Disposable pipette tips are pushed onto this piece with up to 50 N, and an 8 mm piston moves air through it. Heights run from its lower end. The tips need a cone 6.8 mm across there, widening 0.07 mm per mm for 13 mm. The piston comes down to 38.3 and must be stopped there. An 8 × 1.5 mm O-ring seals it from 68 up, pressed down by a retainer and an 11.1 mm spring, which a cap with a 13 × 0.75 thread, 3.5 mm long, shuts in. The top, at 104.5, bears on a ring-shaped face, 14 to 17 mm across, and a nut with a 14.35 mm opening, and 15.9 mm inside the thread above it, clamps it from 98.5. A sleeve slides outside, 8.7 mm inside at 14 and 13.9 mm at 69.3. It meets sample vapour and is steamed at 121 °C; 10,000 a year.

Steam and solvent vapour rule out most cheap plastics, so the holder is moulded in PVDF. One polished core from the top forms the whole inside, and no parting line crosses the cone or the seal's seat.

The O-ring's bore is 10.5 mm, which squeezes the ring 17%. Below it a 45° seat lets the retainer wedge the ring against the piston, so it doesn't shift when the piston reverses. The bore above widens as a lead-in for the ring.

At 38.3 the bore steps from 8.35 to 6.4 mm, and this ledge stops the piston. An air passage of 4.2 mm leaves the cone's end 22 mm² of section, so 50 N gives 2.2 MPa.

The outside tapers to stay inside the sleeve. The 15.7 mm flange has two flats, 14.9 mm apart, which hold the piece while the threaded core unscrews.

CAD program (FreeCAD, mm):

```python
"""Tip holder."""

import math

import FreeCAD as App
import Part
from FreeCAD import Vector

TIP_L = 71
CONE_D = 6.8
TAPER = 0.07
CONE_L = 13
CONE_SEAT = 9
CONE_Z = TIP_L - CONE_SEAT
SEAL_Z = 130
SEAL_W = 2.8
SEAL_BORE = 10.5
STOP_BORE = 6.4  # a ledge in the holder stops the piston
FLANGE_Z, NOSE_Z, FLANGE_D, FLANGE_FLATS = 160.5, 166.5, 15.7, 14.9
CAP_THREAD = (13, 0.75)
CAP_SPIGOT = 3.5
PISTON_Z = 103.3
BLOW_OUT = 2.5
LOWEST = -BLOW_OUT - 0.5


def profile(*points):
    """Half a section through a round piece, from (diameter, z)."""
    corners = [Vector(d / 2, 0, z) for d, z in points]
    return Part.Face(Part.makePolygon(corners + corners[:1]))


def rectangle(width, depth, y, z):
    """A level rectangle, centred on (0, y, z)."""
    w, d = width / 2, depth / 2
    corners = [Vector(-w, y - d, z), Vector(w, y - d, z), Vector(w, y + d, z), Vector(-w, y + d, z)]
    return Part.makePolygon(corners + corners[:1])


seal, flange, top = SEAL_Z - CONE_Z, FLANGE_Z - CONE_Z, NOSE_Z - CONE_Z
end, floor = PISTON_Z + LOWEST - CONE_Z, top - CAP_SPIGOT - 0.5
outside = [(CONE_D - 0.4, 0), (CONE_D + 0.02, 0.3), (CONE_D + TAPER * CONE_L, CONE_L), (8.2, CONE_L + 2), (13.4, seal + 2), (13.9, flange - 0.4),
           (14.3, flange), (FLANGE_D - 0.12, flange), (FLANGE_D, top)]
# a lead-in, the O-ring's bore, and a seat of 45 degrees that wedges the ring onto the piston
inside = [(CAP_THREAD[0], top), (CAP_THREAD[0], floor), (11.82, floor), (11.3, seal + SEAL_W + 1), (SEAL_BORE, seal + SEAL_W), (SEAL_BORE, seal + 0.2),
          (8.9, seal - 0.6), (8.35, end), (STOP_BORE, end), (4.8, CONE_L), (4.2, 0)]
holder = profile(*outside, *inside).revolve(Vector(0, 0, 0), Vector(0, 0, 1), 360)

spread = 2 * (top - flange) * math.tan(math.radians(0.6))
for y in (FLANGE_FLATS / 2 + 1, -FLANGE_FLATS / 2 - 1):  # flats hold it while a thread is turned
    flat = Part.makeLoft([rectangle(10, 2, y, top), rectangle(10 + spread, 2 + spread, y, flange)], True, True)
    holder = holder.cut(flat)

result = holder.removeSplitter()
Part.show(result)
```
